The forearm of a 3 kg handling robot links elbow and wrist and carries the gripper's leads and tubes inside. Datum: elbow axis and middle plane; x toward the wrist, y up, z toward the near side, in mm.

- Elbow: a 20 shaft in two 20 × 32 × 7 bearings, 21 to 28 each side. The far one floats against a 1 mm spring inboard.
- Between them swings the upper arm's head, 30 wide, radius 28, at 50° to 175° to the forearm. Plates stand at ±30.
- Wrist at (340, 0): the same bearings, 14 to 21 each side; plates at ±22.
- Drive rod at (-79.8, 41.6): eye 14 wide, radius 18; pin and bush 13, from z = -14 under the bush's flange to 11.5 under the pin's head; head 20, from there to 14; flange 16, and the bush ends at -18. Load 3.4 kN.
- M4 screws through the far wall at (70, 21), for the tubes' Y piece, and (72, 0), for the lug of the forearm's earth wire: one of the leads inside carries 230 V.
- Two 4 mm leads and two 6 mm tubes leave below, near x = 278.
- 100 a year.

A hollow, tapering link with leads inside calls for a casting, and 100 a year suits a sand mould. I part it on the middle plane, with 1.5 to 2° of draft and one core. The material is A356, painted, with walls of 4.5 mm. Round the hole at (72, 0) the wall's inner face is masked from the paint, so that the earth lug sits on bare metal.

The beam shrinks from 82 × 55 mm at the elbow to about 30 × 38 mm at the wrist. The elbow end is a fork with a 34 mm gap, 2 mm clear of the arm's head on each side. A 32 × 20 mm port underneath lets leads and tubes out.

All three pivots are milled from both sides. The far elbow seat is 2 mm deeper than its bearing, for the spring inboard and 1 mm to the face.

The tail is a clevis with a 15 mm slot. Its thinnest pin seat is 3.8 mm long, so half of the rod's load presses with 1700 / (13 × 3.8) = 34 MPa, which A356 carries.

The part in CadQuery (millimetres):

```python
"""Forearm."""

import math
import cadquery as cq


def polar(radius, angle, start=(0, 0)):
    return (start[0] + radius * math.cos(math.radians(angle)), start[1] + radius * math.sin(math.radians(angle)))


FOREARM, FOREARM_ANGLE = 340, -17.5
CRANK, CRANK_ANGLE = 90, 135
TAIL_PIN = polar(CRANK, CRANK_ANGLE - FOREARM_ANGLE)
N7 = -0.02
LEAD = -0.5
DRAFT = 2
CLEAR = {3: 3.4, 4: 4.5, 5: 5.5, 6: 6.6, 8: 9}
COUNTERBORE = {3: 6.2, 4: 7.5, 5: 9, 6: 11, 8: 15}
SPRING_GAP = 1
BLEND = 8
FORK_WEB = 28
FOREARM_ROWS = ((-80, 27, 56, 19.5, 5), (-45, 4, 57, 25, 5), (0, -27, 55, 27.5, 6), (40, -24, 52, 28, 6), (80, -13, 50, 27.5, 6), (140, 2, 45, 25, 6),
                (200, 6, 38, 23, 6), (265, 1, 28, 21, 6), (310, -8, 20, 19.5, 6), (338, -15, 15, 19, 6))
TAIL_R, TAIL_HALF, FORK_R, FORK_HALF, FORK_GAP, TIP_R, TIP_HALF, FOREARM_WALL = 19, 22, 31, 29, 17, 20, 21, 4.5
FORK_ROOM = ((-52, -60), (-52, 26, 10), (-25, 46, 20), (60, 42, 20), (96, 38, 6), (96, -60))
FOREARM_PORT = (278, 32)
Y_PIECE = (70, 21)
PORT_GROMMET = (20, -0.6, 1.5)
FOREARM_EARTH = (72, 0, 190)
FORK_BEARING = (20, 32, 7, 24.2)
CLEVIS_W = 28
CLEVIS_GAP = 15
PIN_HEAD = 20
PIN_HEAD_T = 2.5
PIN_SHOULDER = 13
BUSH_FLANGE = 16
HEAD_ROOM = 0.2
TAIL_SLOT = (12, 24)


def profile(plane, corners):
    """A closed outline on a workplane through corners (x, y, radius), with the first and the last (x, y) left sharp."""
    path = plane.moveTo(*corners[0])
    for before, corner, after in zip(corners, corners[1:], corners[2:]):
        p, radius = cq.Vector(*corner[:2]), corner[2]
        back, on = (cq.Vector(*before[:2]) - p).normalized(), (cq.Vector(*after[:2]) - p).normalized()
        half = back.getAngle(on) / 2
        run = radius / math.tan(half)
        start, end = p + back * run, p + on * run
        middle = p + (back + on).normalized() * (radius / math.sin(half) - radius)
        path = path.lineTo(start.x, start.y).threePointArc((middle.x, middle.y), (end.x, end.y))
    return path.lineTo(*corners[-1]).close()


def turned(points):
    """A solid of revolution about Z from its half outline (radius, z)."""
    return cq.Workplane("XZ").polyline(points).close().revolve(360, (0, 0, 0), (0, 1, 0))


def bore(*steps, lead=0, above=0):
    """A hole down from the work face, in steps of (diameter, depth reached), with a lead-in chamfer."""
    corners, top = [(0, above)], above
    for d, depth in steps:
        corners += [(d / 2, top), (d / 2, -depth)]
        top = -depth
    if lead:
        corners[1:2] = [(steps[0][0] / 2 - lead, 0), (steps[0][0] / 2, lead)]
    corners.append((0, top))
    return turned(corners)


def sunk(d, seat, through, above=0):
    """Clearance and counterbore for a cap screw."""
    return bore((COUNTERBORE[d], seat), (CLEAR[d], through), above=above)


def barrel(radius, half):
    """A cast boss across the parting, with draft to both sides."""
    end = radius - half * math.tan(math.radians(DRAFT * 0.75))
    return turned([(0, -half), (end, -half), (radius, 0), (end, half), (0, half)]).rotate((0, 0, 0), (0, 0, 1), 7)


def under(tool, z, at):
    """A tool placed on a face that looks down."""
    return tool.rotate((0, 0, 0), (1, 0, 0), 180).translate((at[0], at[1], z))


def section(x, y0, y1, half, n):
    """The outline across a link at x: y0 to y1 deep, half to each side of the parting, with draft. n: 2 an ellipse, 6 nearly square."""
    y, deep, edges = (y0 + y1) / 2, (y1 - y0) / 2, []
    lean = half * math.tan(math.radians(DRAFT))
    for high in (half, -half):
        turns = [k * math.pi / 400 for k in range(401)]
        rise = [math.sin(t) ** (2 / n) if 0 < k < 400 else 0 for k, t in enumerate(turns)]
        fine = [cq.Vector(x, y + (deep - lean * r) * math.copysign(abs(math.cos(t)) ** (2 / n), math.cos(t)), high * r) for t, r in zip(turns, rise)]
        run = [0]
        for a, b in zip(fine, fine[1:]):
            run.append(run[-1] + (b - a).Length)
        points, i = [fine[0]], 0
        for k in range(1, 12):
            s = run[-1] * k / 12
            while run[i + 1] <= s:
                i += 1
            points.append(fine[i] + (fine[i + 1] - fine[i]) * ((s - run[i]) / (run[i + 1] - run[i])))
        points.append(fine[-1])
        ways = [cq.Vector(0, -lean, way * high).normalized() * (run[-1] / 12) for way in (1, -1)]
        edges.append(cq.Edge.makeSpline(points, tangents=ways, parameters=list(range(13)), scale=False))
    return cq.Wire.assembleEdges(edges)


def even(rows, count=20):
    """Rows at even steps, on curves that pass through the given ones and never overshoot them."""
    steps = [b[0] - a[0] for a, b in zip(rows, rows[1:])]
    rates = [[(v - u) / h for u, v in zip(a, b)] for a, b, h in zip(rows, rows[1:], steps)]
    slopes = [rates[0], *([2 * p * q / (p + q) if p * q > 0 else 0 for p, q in zip(a, b)] for a, b in zip(rates, rates[1:])), rates[-1]]
    for i in range(count):
        s, k = i * sum(steps) / (count - 1), 0
        while k < len(steps) - 1 and s > steps[k]:
            s, k = s - steps[k], k + 1
        t, h = s / steps[k], steps[k]
        yield [(1 + 2 * t) * (1 - t) ** 2 * a + t * (1 - t) ** 2 * h * p + t * t * (3 - 2 * t) * b + t * t * (t - 1) * h * q for a, b, p, q in zip(rows[k], rows[k + 1], slopes[k], slopes[k + 1])]


def flowing(rows, wall=0, span=None):
    """A smooth solid along x through the rows; with a wall, the room inside it over that span of x."""
    rows = [(x, y0 + wall, y1 - wall, half - wall, n) for x, y0, y1, half, n in even(rows, 60) if not span or span[0] <= x <= span[1]]
    return cq.Workplane(obj=cq.Solid.makeLoft([section(*r) for r in even(rows)]))


def boss_seams(skin, x, radius):
    """Where the boss at x runs into the flowing body."""
    cones = skin.faces("%CONE").filter(lambda f: abs(f.BoundingBox().center.x - x) <= radius)
    return cones.edges("%BSPLINE").sort(lambda e: e.positionAt(0.5).toTuple())


def clevis(pin, inner, slot, outer, back, width=100):
    """What is cut for a clevis whose inner face lies at that z: slot, pin hole, and the seats of the pin's head and of the bush."""
    way, distance = slot
    gap = (
        cq.Workplane("XY")
        .box(distance + 30, width, CLEVIS_GAP, centered=(False, True, True))
        .translate((-30, 0, 0))
        .rotate((0, 0, 0), (0, 0, 1), way)
        .translate((*pin, inner + CLEVIS_W / 2))
    )
    hole = bore((PIN_HEAD + 0.5, outer - inner - CLEVIS_W + PIN_HEAD_T + HEAD_ROOM), (PIN_SHOULDER, outer - back)).translate((*pin, outer))
    bush = cq.Workplane("XY", origin=(*pin, back)).circle((BUSH_FLANGE + 1) / 2).extrude(inner - back)
    return gap.union(hole).union(bush)


def bearing_seats(at, half, bearing, web, sunk=0):
    """A seat from each side of a hub, with the bore that joins them."""
    seat = bore((bearing[1] + N7, bearing[2] + sunk), (web, half), lead=LEAD)
    return seat.translate((*at, half)).union(under(seat, -half, at))


def forearm_skin():
    skin = flowing(FOREARM_ROWS)
    for at, radius, half in ((TAIL_PIN, TAIL_R, TAIL_HALF), ((0, 0), FORK_R, FORK_HALF), ((FOREARM, 0), TIP_R, TIP_HALF)):
        skin = skin.union(barrel(radius, half).translate((*at, 0)))
        skin = boss_seams(skin, at[0], radius).fillet(BLEND)
    return skin


def forearm_room():
    """The fork for the upper arm's head, the hollow beam, and the port under it."""
    room = (
        profile(cq.Workplane("XY", origin=(0, 0, -FORK_GAP)), FORK_ROOM)
        .extrude(2 * FORK_GAP)
        .faces("|Z")
        .edges("not <Y")
        .fillet(2.5)
    )
    x, length = FOREARM_PORT
    port = cq.Workplane("XZ", origin=(x, 10, 0)).rect(length, PORT_GROMMET[0]).extrude(38).edges("|Y").fillet(5)
    return room.union(flowing(FOREARM_ROWS, FOREARM_WALL, (90, 312))).union(port)


arm = forearm_skin().cut(forearm_room())
arm = arm.cut(bearing_seats((0, 0), FORK_HALF, FORK_BEARING, FORK_WEB, 1))
# the far bearing floats in an H7 seat against a wave spring, and takes up the stack's tolerances
arm = arm.cut(under(bore((FORK_BEARING[1], FORK_BEARING[2] + 1 + SPRING_GAP), lead=LEAD), -FORK_HALF, (0, 0)))
arm = arm.cut(bearing_seats((FOREARM, 0), TIP_HALF, FORK_BEARING, FORK_WEB))
arm = arm.cut(clevis(TAIL_PIN, -CLEVIS_W / 2, TAIL_SLOT, TAIL_HALF, -TAIL_HALF))
for place in (Y_PIECE, FOREARM_EARTH[:2]):
    arm = arm.cut(under(sunk(4, 0, 5, above=10), -FORK_GAP - 5, place))

result = arm
```
